This is the lower half of the middle ring round a toy dinosaur's neck. Distances run ahead from the neck's pivot and up or down from the seam with the upper half. The ring behind ends at 28 mm, where it is 65 mm wide and 23.5 deep; the ring ahead starts at 46.3 mm, 64 mm wide and 24 deep. Inside, a bar 3 mm thick has its underside 3.5 mm above the seam and carries both halves. It has 2.4 mm holes 37 mm ahead and 25.5 to each side, and the upper half brings bosses for 2.2 mm screws, 9.5 mm long, down to its top. The neck gets gripped by hand, and the 1.2 kg toy may fall 0.85 m. Plan for 100,000 a year.

Clamping the bar between the two halves fixes both with the same two screws. The lower half therefore carries the screw heads: two hollow bosses rise 3.5 mm past the seam to the bar's underside. A 4.7 mm well in each takes the head, and 2 mm of floor lies under it. With 3 mm of bar, 4.5 mm of the 9.5 mm screw is left to grip in the upper half.

The shell runs from 28.3 to 46 mm, 0.3 mm from either neighbour at the seam. It narrows from 67 to 62 mm, so that it steps over the ring behind and tucks in at the one ahead. The end faces of all the rings lean in by 1 degree for draft, which widens the gaps to about 1.2 mm at the bottom.

ABS with a 2.5 mm wall stands up to gripping and falls. The wells open downward and the bosses point to the seam, so the piece needs no side cores. The screw holes show only from below.

CAD program (CadQuery, mm):

```python
"""Lower ring 2, drawn upside down: Z runs down from the seam at Z = 0. The neck's pivot is at X = 0, and ahead is -X."""

from math import dist, hypot, radians, tan
import cadquery as cq

NECK_WALL = 2.5
DRAFT = 0.6  # degrees, on ribs, bosses and bores
MID = 1.4  # ribs and bosses are sunk this far under a shell's surface
FAR = 60
CLEAR, WELL = 2.4, 4.7  # the small screw's clearance and the well for its head
SEAT = 2  # the floor under a screw's head
NECK_SEAM, SPINE_AT = -11, -6  # the rings' parting and the connector, under the neck's middle
SPINE_HALF = 1.5

RING = ((-28.3, 33.5, 24.5), (-37, 32.7, 24), (-46, 31, 23))  # X, half the width, height
FULL = 0.62  # 0.55 is an ellipse, 1 nearly square
SCREWS = ((-37, 25.5), (-37, -25.5))


def spaced(rows, count):
    """Rows at even steps, on curves through the given ones that never overshoot."""
    steps = [dist(a, b) for a, b in zip(rows, rows[1:])]
    rates = [[(v - u) / h for u, v in zip(a, b)] for a, b, h in zip(rows, rows[1:], steps)]
    slopes = [rates[0], *([2 * p * q / (p + q) if p * q > 0 else 0 for p, q in zip(a, b)] for a, b in zip(rates, rates[1:])), rates[-1]]
    found = []
    for i in range(count):
        s, k = sum(steps) * i / (count - 1), 0
        while k < len(steps) - 1 and s > steps[k]:
            s, k = s - steps[k], k + 1
        t, h = s / steps[k], steps[k]
        found.append([
            (1 + 2 * t) * (1 - t) ** 2 * a + t * (1 - t) ** 2 * h * p + t * t * (3 - 2 * t) * b + t * t * (t - 1) * h * q
            for a, b, p, q in zip(rows[k], rows[k + 1], slopes[k], slopes[k + 1])
        ])
    return found


def inset(rows, wall):
    """The rows of a surface that lies one wall further in."""
    found = []
    for k, (x, half, high) in enumerate(rows):
        before, after = rows[max(k - 1, 0)], rows[min(k + 1, len(rows) - 1)]
        run = after[0] - before[0]
        found.append((
            x,
            half - wall * hypot(1, (after[1] - before[1]) / run),
            high - wall * hypot(1, (after[2] - before[2]) / run),
        ))
    return found


def arch(x, half, high, skirt, tip, lean=2.0):
    rise = high + skirt
    side = rise * tan(radians(lean))
    pull = 3 * FULL
    start, end = cq.Vector(x, -half, -skirt), cq.Vector(x, half, -skirt)
    curve = cq.Edge.makeSpline(
        [start, cq.Vector(x + tip * rise, 0, high), end],
        tangents=[
            cq.Vector(tip * rise, side, rise) * pull,
            cq.Vector(0, half - side, 0) * pull,
            cq.Vector(-tip * rise, side, -rise) * pull,
        ],
        parameters=[0, 1, 2],
        scale=False,
    )
    return cq.Wire.assembleEdges([curve, cq.Edge.makeLine(end, start)])


def ring_skin(wall=0.0):
    """A smooth solid through the rows, or one wall inside them. It reaches a little under the parting."""
    first, *inner, last = inset(RING, wall)
    # an inner surface runs past the open ends
    rows = [(first[0] + wall / 2, *first[1:]), *inner, (last[0] - wall / 2, *last[1:])]
    slant = tan(radians(1))  # the end faces lean in, for draft
    wires = [arch(*r, 0.5 + wall / 4, tip) for r, tip in zip(spaced(rows, 3), (-slant, 0, slant))]
    return cq.Workplane(obj=cq.Solid.makeLoft(wires))


def posts(root, tip, d):
    """Bosses, or the core pins of bores: d across at the tip, wider toward the root."""
    grown = d / 2 + (root - tip) * tan(radians(DRAFT))
    cones = [cq.Solid.makeCone(d / 2, grown, root - tip, cq.Vector(x, y, tip)) for x, y in SCREWS]
    return cq.Workplane(obj=cq.Compound.makeCompound(cones))


over = cq.Workplane("XY").box(4 * FAR, 4 * FAR, 2 * FAR, centered=(True, True, False))
shell = ring_skin().cut(ring_skin(NECK_WALL)).intersect(over)

# Hollow bosses that take the screws' heads, ended inside the wall
z = SPINE_HALF - (SPINE_AT - NECK_SEAM)
bosses = posts(FAR, z, WELL + 2.1).cut(over.cut(ring_skin(MID)))
clearance = cq.Workplane("XY", origin=(0, 0, z - 2)).pushPoints(SCREWS).circle(CLEAR / 2).extrude(5)

result = shell.union(bosses).cut(posts(FAR, z + SEAT, WELL)).cut(clearance)
```
